An upright propeller on top of an underwater vehicle needs a ring round it, and the ring must also hold a guard bar. Six a year, for sea water.

Heights count from the ring's lower face, which sits on a three-armed carrier with 3.4 mm holes for M3 screws at 80 mm radius, at 0, 120 and 240 degrees. The propeller is 151.6 mm in diameter, with its blades' middle at 16 mm.

The guard bar is bent from 5 mm rod. Its two legs point down at 81.5 mm radius, at -13 and 128 degrees, and end at 19 mm height. Their spacing of 153.7 mm varies by 0.86 mm either way from bar to bar. The bar fends off ropes and hands.

Foam surrounds part of the ring: its wall is 87 mm from the axis at the lower face and 89 mm at 18 mm height, where it ends.

Two things pull on the section: the foam leaves little room, and the bar's legs need metal round them. I turn the ring from thick 6061 tube with a 154 mm bore, 1.2 mm clear of the blades. Most of it is 166 mm outside, a 6 mm wall that takes the three M3 threads, 5 mm deep. Only the top 8 mm swell to a bead of 172 mm for the guard bar. The ring is 25 mm high.

Two round holes would not accept bars that vary by 0.86 mm. So the leg at -13 degrees goes into a 5.1 mm hole and locates the bar, and the other into a slot of 5.1 x 7 mm, which gives (7 - 5)/2 + 0.05 = 1.05 mm either way. The slot points along the bar, so its flanks still hold the leg sideways with a thin epoxy line. Both are 6 mm deep. About 1 mm of wall remains at the slot's ends, which is the thinnest place.

The bar turns ropes aside, but it does not keep hands out. It passes 27 mm from the axis and so leaves 77 + 27 - 2.5 = 102 mm open on its other side, where a hand reaches the blades. Nobody may touch the vehicle until the surface console's stop button has cut the drives and the propeller stands still. A grille fine enough to stop fingers would cost thrust and gather weed, so I ask the foam's designer to paint a warning on top of the foam, beside the ring on the bar's open side, before the first run: "KEEP HANDS OUT / UNTIL POWER IS CUT / AND BLADES STAND", in three lines of black letters 5 mm high, on a field of 80 x 40 mm. The foam's model still lacks this warning.

CAD program (CadQuery, mm):

```python
"""Lift duct. Its lower face, from which the brief counts heights, is at z = 40 here; z points up."""

import math
import cadquery as cq

PITCH = {2.2: 0.99, 2.5: 0.45, 3: 0.5, 4: 0.7, 5: 0.8, 6: 1, 8: 1.25, 10: 1.5, 14: 1.5}  # ISO metric threads
CAP_THREAD = 5
NOSE_L = 36
SPIDER_T = 4
ARMS = 3
DUCT_Z = NOSE_L + SPIDER_T
RING_D, RING_BORE, RING_L, RING_BEAD_D, RING_BEAD_L, RING_SCREW_R = 166, 154, 25, 172, 8, 80
GUARD_D = 5
GUARD_R = 81.5
GUARD_ANGLES = (128, -13)
GUARD_SUNK = 6
GUARD_HOLE, GUARD_SLOT_L = GUARD_D + 0.1, 7  # a hole locates the bar's front leg, and a slot along the bar takes up its span as bent; both are filled with marine epoxy

GUARD_FEET = [(GUARD_R * math.cos(math.radians(angle)), GUARD_R * math.sin(math.radians(angle))) for angle in GUARD_ANGLES]


def half_section(*points):
    """Radius and height of a turned piece's corners."""
    return cq.Workplane("XZ").polyline(points).close()


def pilot_depth(d, thread):
    return thread + math.ceil(4 * PITCH[d]) / 2


def tapped(d, thread):
    """A blind tapped hole going up from z = 0: the thread at its major diameter, and the tap drill's hole beyond it."""
    core, deep = round(d - PITCH[d], 1) / 2, pilot_depth(d, thread)
    return half_section(
        (0, -1), (d / 2, -1), (d / 2, thread), (core, thread), (core, deep), (0, deep + 0.6 * core)
    ).revolve(360, (0, 0, 0), (0, 1, 0))


bore, r, bead, top = RING_BORE / 2, RING_D / 2, RING_BEAD_D / 2, DUCT_Z + RING_L
ring = (
    half_section((bore, DUCT_Z), (r, DUCT_Z), (r, top - RING_BEAD_L), (bead, top - RING_BEAD_L), (bead, top), (bore, top))
    .revolve(360, (0, 0, 0), (0, 1, 0))
    .edges("<Z").fillet(1)
    .edges(cq.selectors.RadiusNthSelector(-1)).fillet(1.5)  # both rims of the bead
    .edges(">Z").edges(cq.selectors.RadiusNthSelector(0)).fillet(1.5)  # top of the bore
)

screw_hole = tapped(3, CAP_THREAD).val()
ring = ring.cut(
    cq.Workplane("XY", origin=(0, 0, DUCT_Z))
    .polarArray(RING_SCREW_R, 0, 360, ARMS)
    .eachpoint(lambda loc: screw_hole.moved(loc), useLocalCoordinates=True)
)

guard_hole = (
    cq.Workplane("XY", origin=(0, 0, top))
    .pushPoints([GUARD_FEET[1]])
    .circle(GUARD_HOLE / 2)
    .extrude(-GUARD_SUNK)
)
guard_slot = (
    cq.Workplane("XY", origin=(0, 0, top))
    .pushPoints([GUARD_FEET[0]])
    .slot2D(GUARD_SLOT_L, GUARD_HOLE, sum(GUARD_ANGLES) / 2 + 90)
    .extrude(-GUARD_SUNK)
)

result = ring.cut(guard_hole).cut(guard_slot)
```
